The turner's key drives this bevel pinion, which turns the jaw-moving gear in a lathe chuck. Two per chuck make 6,000 a year.

All distances are from the spindle axis, along the pinion's own axis. The inner seat is a blind 15 mm bore from 29 to 40. The outer seat is 36 mm, from 81 to the rim at 100, and the pinion goes in through it. Between 40 and 51 it passes an 18 mm wide notch.

The mating gear has 60 teeth: module 2.5, 30° pressure angle, 22 mm face, addendum 0.85 module, pitch radius 75 at its outer end. The axes cross at 90° and the ratio is 5 to 1. From 40 to 47 the gear's flat back lies 8.5 mm from the pinion's axis, and its end play lets it come 0.2 mm nearer. A fixed 6 mm pin crosses at 87.5, its centre 14.25 beside the axis, and must hold the pinion in against 1.4 kN.

The key is 11 mm square, thrown out by a 16 mm spring lift, and brings 160 N m. Nothing may stand above the rim. Greased; coolant reaches the outer end.

Everything here is round except the teeth and the socket, so I turn it from 20MnCr5 bar, mill the teeth, broach the socket, case harden, and grind the journals.

Twelve teeth give the ratio. With a 0.8 module addendum they measure 33.9 mm across the tips and pass the 36 mm seat. Journals of 14.96 and 35.96 mm support the teeth on both sides. The shank between starts at 16 mm and widens toward the teeth; it clears the notch by at least 0.8 mm, and the gear's back by about 0.3 mm when the gear's play is used up.

The teeth end in a 24 mm neck where the cutter runs out. Behind it, a plain collar bears on the pin, so the thrust meets an unbroken face. The groove is 6.5 mm wide and 22 mm in diameter. It is also the weakest section in torsion, as the socket lies inside it: about 86 MPa at 160 N m, before notch effects.

The socket is 11.1 mm square and 14 mm deep, less than the spring's lift. The drilled hole goes 3 mm deeper for broaching chips. The end lies at 98 mm, below the rim.

The model, in build123d:

```python
"""Pinion."""

from math import acos, asin, cos, hypot, pi, radians, sin, tan
from build123d import *

EDGE = 0.5
PLAY = 0.04  # running fits, taken off the inner piece
MODULE, SCROLL_TEETH, PINION_TEETH, PRESSURE_ANGLE = 2.5, 60, 12, 30
ADDENDUM = {SCROLL_TEETH: 0.85, PINION_TEETH: 0.8}  # in modules
BACKLASH = {SCROLL_TEETH: 0.3, PINION_TEETH: 0.1}  # taken off each tooth
ROOT_CLEARANCE, FACE_W = 0.2, 22  # in modules, in mm
CONE_L = MODULE / 2 * hypot(SCROLL_TEETH, PINION_TEETH)
JOURNAL_D = 36
GEAR_D = MODULE * SCROLL_TEETH
PILOT_D = 15
PILOT_END = 29.5
SHANK_D = 16
SHANK_END = 42
PINION_END = 98
FLARE_AT, FLARE_D = 50, 17  # the shank widens into the teeth's root cone
RUN_OUT_D, COLLAR_AT = 24, 79.5  # the teeth end in a neck; the plain collar behind it bears in the outer seat and on the pin
GROOVE_AT, GROOVE_W, GROOVE_D = 87.5, 6.5, 22
PINION_GROOVES = [(PILOT_D - 0.6, SHANK_END - 1.5, 1.5), (RUN_OUT_D, GEAR_D / 2, COLLAR_AT - GEAR_D / 2),
                  (GROOVE_D, GROOVE_AT - GROOVE_W / 2, GROOVE_W)]  # wheel's relief, neck, retaining groove
SQUARE, SQUARE_DEPTH, SQUARE_DRILL, SQUARE_DRILL_DEPTH = 11.1, 14, 11.5, 17  # takes an 11 mm square key with an ejector spring


def turned(profile):
    """A solid of revolution about z, from the (radius, z) corners of its section."""
    with BuildPart() as solid:
        with BuildSketch(Plane.XZ):
            Polygon(*profile, align=None)
        revolve(axis=Axis.Z)
    return solid.part


def groove(d, z, width):
    """The room of a groove that is turned down to d, from z upward."""
    return turned([(d / 2, z), (d, z), (d, z + width), (d / 2, z + width)])


def cone_point(teeth, along, height):
    """(radius, z) on a bevel gear, so far along its pitch cone and so many modules above it."""
    cone, up = asin(MODULE * teeth / 2 / CONE_L), height * MODULE * along / CONE_L
    return along * sin(cone) + up * cos(cone), along * cos(cone) - up * sin(cone)


def gap_section(teeth, along):
    """A tooth gap so far along the pitch cone: its plane, and in it an involute flank, the round root and the other flank."""
    cone, alpha, k = asin(MODULE * teeth / 2 / CONE_L), radians(PRESSURE_ANGLE), along / CONE_L
    pitch_r = CONE_L * tan(cone)
    base_r, tip_r = pitch_r * cos(alpha), pitch_r + ADDENDUM[teeth] * MODULE
    working_r = tip_r - sum(ADDENDUM.values()) * MODULE
    low, points = max(base_r, working_r), []
    for i in range(7):
        r = low + (tip_r + MODULE / 10 - low) * (i / 6) ** 2
        roll = acos(base_r / r)
        half = (pi * MODULE / 2 + BACKLASH[teeth]) / 2 / pitch_r + tan(roll) - roll - tan(alpha) + alpha
        points.append((k * (r * cos(half) - pitch_r), k * r * sin(half)))
    others = [(x, -y) for x, y in points]
    root = (k * (working_r - ROOT_CLEARANCE * MODULE - pitch_r), 0)
    way = Vector(sin(cone), 0, cos(cone))
    return (Plane(way * along, (cos(cone), 0, -sin(cone)), way), Edge.make_spline(points),
            Edge.make_three_point_arc(others[0], root, points[0]), Edge.make_spline(others))


def tooth_gap(teeth):
    with BuildPart() as gap:
        for along in (CONE_L - FACE_W - 1, CONE_L + 2):
            plane, flank, root, other = gap_section(teeth, along)
            with BuildSketch(plane):
                with BuildLine():
                    add([flank, root, other])
                    Polyline(flank @ 1, ((flank @ 1).X + MODULE, 0), other @ 1)
                make_face()
        loft(ruled=True)
    return gap.part


def pinion_outline(stock=0):
    """The pinion from pilot to head, without its grooves; stock lies on the two journals."""
    pilot, journal, edge = (PILOT_D - PLAY) / 2 + stock, (JOURNAL_D - PLAY) / 2 + stock, EDGE + stock
    toe, heel = (cone_point(PINION_TEETH, along, ADDENDUM[PINION_TEETH]) for along in (CONE_L - FACE_W, CONE_L))
    return [(pilot - edge, PILOT_END), (pilot, PILOT_END + edge), (pilot, SHANK_END - 1), (SHANK_D / 2, SHANK_END),
            (SHANK_D / 2, FLARE_AT), (FLARE_D / 2, toe[1]), toe, heel, (heel[0], COLLAR_AT + edge + heel[0] - journal),
            (journal, COLLAR_AT + edge), (journal, PINION_END - edge), (journal - edge, PINION_END)]


blank = turned([(0, PILOT_END), *pinion_outline(), (0, PINION_END)])
gap = tooth_gap(PINION_TEETH)
with BuildPart() as pinion:
    add(blank)
    add([groove(*g) for g in PINION_GROOVES], mode=Mode.SUBTRACT)
    with PolarLocations(0, PINION_TEETH):
        add(gap, mode=Mode.SUBTRACT)
    with Locations((0, 0, PINION_END)):
        Hole(SQUARE_DRILL / 2, SQUARE_DRILL_DEPTH)
    with BuildSketch(Plane.XY.offset(PINION_END)):
        Rectangle(SQUARE, SQUARE)
    extrude(amount=-SQUARE_DEPTH, mode=Mode.SUBTRACT)

result = pinion.part
```
